Wire being wound on an armature can pull it sideways, far in front of the spindle that holds it. A bearing near the collet must steady that spindle.

- Datum: middle of the armature core; distances run rearward along the axis.
- The collet's retainer turns inside: nitrided steel, ground to 24 mm, from 66 to 130 mm.
- A fixed steel shield surrounds it with a 32 mm bore, from 65 mm and open to the rear. The bearing is centred at 90 mm.
- The spindle's front ball bearing is centred at 241 mm.
- Load: 60 N sideways at the core, if one of the two wires breaks.
- The core has 0.35 mm of room in the winding form, so the bearing's play may use only a small part of it.
- Motion: steps, mostly of 30 degrees, at up to 600 rpm.
- Enamel dust is about, and no grease may reach the wire, which is hooked near 49 mm.
- 60 a year.

With 60 N at the core and the ball bearing as pivot, the bush carries 60 × 241 / 151 = 96 N. Spread over 24 × 20 mm that is 0.20 MPa. At so light a load, and with movement mostly in short steps, tin bronze CuSn12 can run on the hard retainer without a supply of grease near the wire.

It is a plain ring, turned and bored in one chucking so that inside and outside share an axis. The bore is 24.08 mm, which gives 0.04 mm of play to each side. At the core this grows to 0.04 × 241 / 151 = 0.06 mm, a small part of the 0.35 mm available.

The outside is 31.97 mm. The 0.03 mm left in the shield's bore is a film of retaining compound. A press fit would squeeze the bore and eat into the running play. The bush slides in from the open rear end, and 0.5 mm chamfers lead it in and guide the retainer through.

The part in build123d (millimetres):

```python
"""Shield bush. z = 0 is its front end, 80 mm behind the middle of the armature core; z points to the rear."""

import math
from build123d import *

X, Y, Z = Vector(1, 0, 0), Vector(0, 1, 0), Vector(0, 0, 1)
ADD = Mode.ADD
BOND = 0.03
INNER_SHIELD = (32, 36)
WAYS = {"x": X, "y": Y, "z": Z}


def outline(plane, corners):
    """A sketch of corners (u, v), or (u, v, radius) where they are rounded."""
    points = [c[:2] for c in corners]
    clockwise = sum(a[0] * b[1] - a[1] * b[0] for a, b in zip(points, points[1:] + points[:1])) < 0
    with BuildSketch(plane, mode=Mode.PRIVATE) as sketch:
        Polygon(*(points[::-1] if clockwise else points), align=None)
        for u, v, radius in (c for c in corners if len(c) == 3 and c[2]):
            fillet(sketch.vertices().sort_by_distance((u, v, 0))[0], radius)
    return sketch.sketch


def stepped(start, *steps, hole=0):
    """The turned profile of steps (diameter, end) that follow each other from start."""
    ends = [start, *(end for _, end in steps)]
    return [(hole, start), *[(d, at) for (d, end), begin in zip(steps, ends) for at in (begin, end)], (hole, ends[-1])]


def turned(axis, profile, edge=0.0, mode=ADD):
    """Revolves corners (diameter, place along the axis, and a radius if rounded); edge breaks the square outside corners."""
    points = [Vector(c[1], c[0] / 2) for c in profile]
    hand = math.copysign(1, sum(a.cross(b).Z for a, b in zip(points, points[1:] + points[:1])))
    corners = []
    for c, before, p, after in zip(profile, points[-1:] + points, points, points[1:] + points[:1]):
        a, b = p - before, after - p
        if edge and len(c) == 2 and p.Y and hand * a.normalized().cross(b.normalized()).Z > 0.99 and min(a.length, b.length) > 2.4 * edge:
            corners += [tuple(q)[:2] for q in (p - a.normalized() * edge, p + b.normalized() * edge)]
        else:
            corners.append((p.X, p.Y, *c[2:]))
    plane = {"x": Plane.XY, "y": Plane.YZ, "z": Plane.ZX}[axis]
    revolve(outline(plane, corners), Axis((0, 0, 0), WAYS[axis]), mode=mode)


bore_d = 24.08
outside = INNER_SHIELD[0] - BOND
length = 20
edge = 0.5

with BuildPart() as part:
    turned("z", stepped(0, (outside, length), hole=bore_d), edge)

result = part.part
```
